The right rear corner of a pallet stacker stands on a sprung swivel castor. Please design the plate that carries it. All sizes start from the swivel axis.

- The castor's top plate is 110 mm along the truck and 134 mm across. Four M10 screws hold it, 40 mm ahead and behind and 52.5 mm to each side. They are driven from below, with one tool.
- Up to 10 mm of shims lie between the castor and your part.
- Two chassis plates are there to hold on to: a crosswise bulkhead 163 mm ahead, and the right side wall 122 mm to the right.
- The castor pushes up with 6.6 kN at most. Its wheel stands 40 mm off the axis and can point anywhere.
- Hands reach past the edges when shims are changed.

Quantity: 120 a year.

A flat plate in the corner between bulkhead and side wall can be welded along two edges, so it needs no ribs. It runs from the bulkhead to 118 mm behind the axis, and from the wall to 80 mm on the other side: 281 × 202 mm.

For the thickness I let the wall's edge carry everything, with the wheel swung away from it. The moment is 6.6 kN × 162 mm = 1.07 kNm. At 12 mm, the 281 mm edge sees 159 MPa in S235. At 10 mm it would see 228 MPa, almost yield. In truth the bulkhead helps.

The screws come from below with one tool, so the four holes are M10 threads in the plate itself, 12 mm deep. The blank is laser cut and drilled in a jig. The rims of the cut edges are broken by 0.3 mm for the hands, and paint follows welding.

The free corner, behind the axis and to its left, is rounded by 5 mm in the laser cut. Broken rims alone would leave its upright edge square and sharp, 12 mm high, where hands reach past. The other three corners lie against the wall or the bulkhead and stay square.

CAD program (build123d, mm):

```python
"""Castor mount."""

import math
from build123d import *

SIDES = (-1, 1)
ADD, CUT = Mode.ADD, Mode.SUBTRACT
EDGE_BREAK = 0.3  # on the cut edges that a hand meets


def square(half_u, half_v, centre=(0, 0)):
    return [(centre[0] + a * half_u, centre[1] + b * half_v) for a in SIDES for b in SIDES]


HALF_WIDTH, WALL = 400, 8
INSIDE = HALF_WIDTH - WALL
FRONT_WALL, FRONT_WALL_T = -185, 12
WELL = 200
WELL_FRONT = FRONT_WALL - FRONT_WALL_T
BULKHEAD = WELL_FRONT - WELL
BULKHEAD_T = 10
BAY = BULKHEAD - BULKHEAD_T
CASTOR_AT = (-570, -270)
CASTOR_HOLES = square(40, 52.5)
CASTOR_MOUNT_T = 12


def blend(points, radii, closed=False):
    """Straights and arcs through the corners, each rounded by its radius."""
    count, turns = len(points), []
    for k, (corner, r) in enumerate(zip(points, radii)):
        if not r or not closed and k in (0, count - 1):
            turns.append((corner, None, corner))
            continue
        a, b = (points[k - 1] - corner).normalized(), (points[(k + 1) % count] - corner).normalized()
        half = math.acos(a.dot(b)) / 2
        turns.append((corner + a * (r / math.tan(half)), corner + (a + b).normalized() * (r / math.sin(half) - r), corner + b * (r / math.tan(half))))
    edges = []
    for k, (start, middle, end) in enumerate(turns):
        if middle is not None:
            edges.append(Edge.make_three_point_arc(start, middle, end))
        following = turns[(k + 1) % count][0]
        if (closed or k < count - 1) and (following - end).length > 1e-6:
            edges.append(Edge.make_line(end, following))
    return Wire(edges)


def figure(corners):
    """A face from corners (u, v), or (u, v, radius)."""
    face = Face(blend([Vector(*c[:2]) for c in corners], [c[2] if len(c) > 2 else 0 for c in corners], True))
    return face if face.normal_at().Z > 0 else -face


def outline(*corners, mode=ADD):
    add(figure(corners), mode=mode)


def holes(d, points):
    for point in points:
        add(Face(Wire.make_circle(d / 2, Plane((*point, 0)))), mode=CUT)


def break_edges(part, thickness, size):
    """Chamfers the rims of a piece of sheet, where its broad faces meet the cut ones; round holes are left. Size 0 leaves it as cut."""
    if size:
        broad, cut = set(), set()
        for face in part.faces():
            (broad if 2 * face.area > thickness * sum(e.length for e in face.edges()) else cut).update(face.edges())
        chamfer([e for e in part.edges() if e in broad and e in cut and not e.is_closed], size)


edge = EDGE_BREAK

wall, bulkhead = -INSIDE - CASTOR_AT[1], BAY - CASTOR_AT[0]
with BuildPart() as part:
    with BuildSketch():
        outline((-118, wall), (bulkhead, wall), (bulkhead, 80), (-118, 80, 5))  # the free corner is rounded for the hands
        holes(10, CASTOR_HOLES)
    extrude(amount=CASTOR_MOUNT_T)
    break_edges(part, CASTOR_MOUNT_T, edge)

result = part.part
```
